- Job: carry a spindle motor's rotor and hold the cutter's collet, at 24,000 rpm and 0.34 N m.
- Datum: rear face of the front bearings; plus is toward the cutter.
- Front bearings, bore 20: 0 to 28 with their spacer. Locknut M20 x 1: 28 to 39.5.
- Collet ER16: socket mouth 16 at 63, 8 degrees a side; shanks up to 10 pass behind it. Nut M19 x 1; its back comes no nearer than 51.
- Rotor core, bore 12.5: -106.5 to -31.5, slid on from the rear.
- Rear bearing, bore 10: -145 to -137. Locknut M10 x 1: -154 to -145.
- Fan, bore 8 with flats 7 apart: -160 to -154. A disc with an 8 mm recess, its floor at -162.5, is clamped behind it by an M4 screw.
- Loads at 74: 150 N across, 100 N along. A spanner resists 39 N m on the nut.
- Yearly need: 3,000.

The diameters step down from a 24 mm collar behind the front bearings to the tail, so the rotor and rear bearing slide on from behind. The shaft is turned from 42CrMo4, then its seats and socket are ground. Grooves 1.5 mm wide give the wheel and threading tool room to run out.

The core seat is 12.52 mm, a 0.02 mm shrink fit, against a 15 mm shoulder. Behind it the shaft drops to 12.2 mm so that the core passes freely.

If the foremost and rear bearings alone share the 150 N, the rear one takes 46 N. The 12.1 mm groove at the core's front end then sees 5.0 N m, or 29 MPa.

Flats 16 mm apart and 7 mm long lie between locknut and collet nut, where a spanner reaches them. Behind the cone a 10.2 mm bore runs to 34 mm from the mouth, so long shanks can enter.

The tail ends at -161.5, 1 mm short of the disc's recess floor, so the screw clamps the fan and not the shaft.

The model, in build123d:

```python
"""Shaft, along z with plus toward the cutter; the brief's datum lies at z = 140 (FRONT_Y)."""

from math import radians, tan
from build123d import *

PITCH = {2.5: 0.45, 3: 0.5, 4: 0.7, 6: 1}
FINE = 1
EDGE = 0.5
SLIP = 0.01
DRILL_ANGLE = 140
WIDTH = 68
CORE_Y = 33.5
CORE_L = 75
ROTOR_GRIP = 0.02
ROTOR_ID = 12.5
FRONT_BEARING, REAR_BEARING = (20, 37, 9), (10, 26, 8)
FRONT_GRIP, REAR_GRIP = 0.002, 0.006  # the front pair is picked by its marked bores for 0.001 to 0.003 of grip
FRONT_Y, SPACER_L, REAR_Y = 140, 10, -5
PAIR_END_Y = FRONT_Y + 2 * FRONT_BEARING[2] + SPACER_L
INNER_LAND = 24
LOCK_L = 11.5
REAR_LOCK_L = 9
ER_MOUTH = 16
ER_ANGLE = 8
ER_THREAD = 19
ER_THREAD_L = 13
COLLET_OUT = 10.3
NUT_L = 18
NUT_Y = 196
NUT_LAND = 0.7
MOUTH_Y = NUT_Y + NUT_L - NUT_LAND - COLLET_OUT
TAIL_D, TAIL_AF, TAIL_Y, TAIL_TAP, CENTRE_D = 8, 7, -21.5, 8.5, 6.2
REAR_LAND, ROTOR_LAND, LEAD_IN, COLLAR_L, NECK_D = 12.2, 15, 2, 6, 18.5
SPANNER_AF, SPANNER_Y, SPANNER_L = 16, 181, 7
TOOL_BORE, TOOL_DEPTH, RELIEF_W = 10.2, 34, 1.5
FAN_Y = REAR_Y - REAR_LOCK_L
DOWN = (Align.CENTER, Align.CENTER, Align.MAX)


def slope(angle):
    return tan(radians(angle))


def half_section(outline):
    with BuildSketch(Plane.XZ) as section:
        Polygon(*[(d / 2, z) for d, z in outline], align=None)
    return section.sketch


def ring_section(inner, outer, start, end):
    return half_section([(inner, start), (outer, start), (outer, end), (inner, end)])


def drill_point(d):
    return d / 2 / slope(DRILL_ANGLE / 2)


def tap_drill(size, depth):
    """Diameter and full depth of the hole drilled for a blind thread."""
    return size - PITCH[size], depth + 1.6 * PITCH[size]


def blind_hole(d, depth, tapped=False):
    core, floor = tap_drill(d, depth) if tapped else (d, depth)
    with BuildPart() as hole:
        revolve(half_section([(0, 0), (0, -floor - drill_point(core)), (core, -floor), (core, 0)]))
        Cylinder(d / 2, depth, align=DOWN)
    return hole.part


def two_flats(across, start, length):
    with BuildPart() as waste:
        with Locations((0, 0, start)), PolarLocations(across / 2, 2, 90):
            Box(10, WIDTH, length, align=(Align.MIN, Align.CENTER, Align.MIN))
    return waste.part


REAR_THREAD, FRONT_THREAD = REAR_BEARING[0], FRONT_BEARING[0]
REAR_JOURNAL, ROTOR_SEAT, FRONT_JOURNAL = REAR_THREAD + REAR_GRIP, ROTOR_ID + ROTOR_GRIP, FRONT_THREAD + FRONT_GRIP
REAR_SHOULDER_Y, CORE_END_Y = REAR_Y + REAR_BEARING[2], CORE_Y + CORE_L
ROOT, FAN_SEAT = 1.4 * FINE, TAIL_D - SLIP
SHAFT_THREADS = [(REAR_THREAD, FAN_Y + EDGE, REAR_Y + EDGE - RELIEF_W),
                 (FRONT_THREAD, PAIR_END_Y + LOCK_L + EDGE, PAIR_END_Y - EDGE + RELIEF_W),
                 (ER_THREAD, MOUTH_Y, MOUTH_Y - ER_THREAD_L)]
TAIL_END_Y, NECK_Y = SHAFT_THREADS[0][1], SHAFT_THREADS[1][1]
SHAFT_REAR = [(FAN_SEAT - 0.6, TAIL_Y), (FAN_SEAT, TAIL_Y + 0.3), (FAN_SEAT, TAIL_END_Y),
              (REAR_THREAD - ROOT, TAIL_END_Y), (REAR_THREAD, TAIL_END_Y + ROOT / 2), (REAR_THREAD, REAR_Y),
              (REAR_JOURNAL, REAR_Y + EDGE), (REAR_JOURNAL, REAR_SHOULDER_Y),
              (REAR_LAND, REAR_SHOULDER_Y), (REAR_LAND, CORE_Y - LEAD_IN), (ROTOR_SEAT, CORE_Y), (ROTOR_SEAT, CORE_END_Y),
              (ROTOR_LAND, CORE_END_Y), (ROTOR_LAND, FRONT_Y - 2 * COLLAR_L), (INNER_LAND, FRONT_Y - COLLAR_L)]
SHAFT_FRONT = [(ER_THREAD - ROOT, MOUTH_Y), (ER_THREAD, MOUTH_Y - ROOT / 2), (ER_THREAD, NECK_Y),
               (FRONT_THREAD, NECK_Y - EDGE), (FRONT_THREAD, PAIR_END_Y),
               (FRONT_JOURNAL, PAIR_END_Y - EDGE), (FRONT_JOURNAL, FRONT_Y), (INNER_LAND, FRONT_Y)]
REAR_RELIEFS = [(d, y - RELIEF_W, y) for d, y in (
    (REAR_THREAD - ROOT, REAR_Y + EDGE), (REAR_THREAD - 0.4, REAR_SHOULDER_Y), (ROTOR_ID - 0.4, CORE_END_Y))]
FRONT_RELIEFS = [(NECK_D, NECK_Y, MOUTH_Y - ER_THREAD_L)] + [(d, y, y + RELIEF_W) for d, y in (
    (ER_THREAD - ROOT, MOUTH_Y - ER_THREAD_L - RELIEF_W), (FRONT_THREAD - ROOT, PAIR_END_Y - EDGE), (FRONT_THREAD - 0.4, FRONT_Y))]
SOCKET = [(ER_MOUTH, MOUTH_Y), (TOOL_BORE, MOUTH_Y - (ER_MOUTH - TOOL_BORE) / 2 / slope(ER_ANGLE))]

with BuildPart() as shaft:
    centre = [(0, TAIL_Y + CENTRE_D / 2 / slope(30)), (CENTRE_D, TAIL_Y)]
    revolve(half_section([*centre, *SHAFT_REAR, *SHAFT_FRONT[::-1], *SOCKET, (0, SOCKET[1][1])]))
    for d, start, end in REAR_RELIEFS + FRONT_RELIEFS:
        revolve(ring_section(d, INNER_LAND + 1, start, end), mode=Mode.SUBTRACT)
    with Locations((0, 0, MOUTH_Y)):
        add(blind_hole(TOOL_BORE, TOOL_DEPTH), mode=Mode.SUBTRACT)
    with Locations(Location((0, 0, TAIL_Y), (180, 0, 0))):
        add(blind_hole(4, TAIL_TAP, tapped=True), mode=Mode.SUBTRACT)
    add(two_flats(SPANNER_AF, SPANNER_Y, SPANNER_L), mode=Mode.SUBTRACT)
    add(two_flats(TAIL_AF, TAIL_Y, TAIL_END_Y - TAIL_Y), mode=Mode.SUBTRACT)

result = shaft.part
```
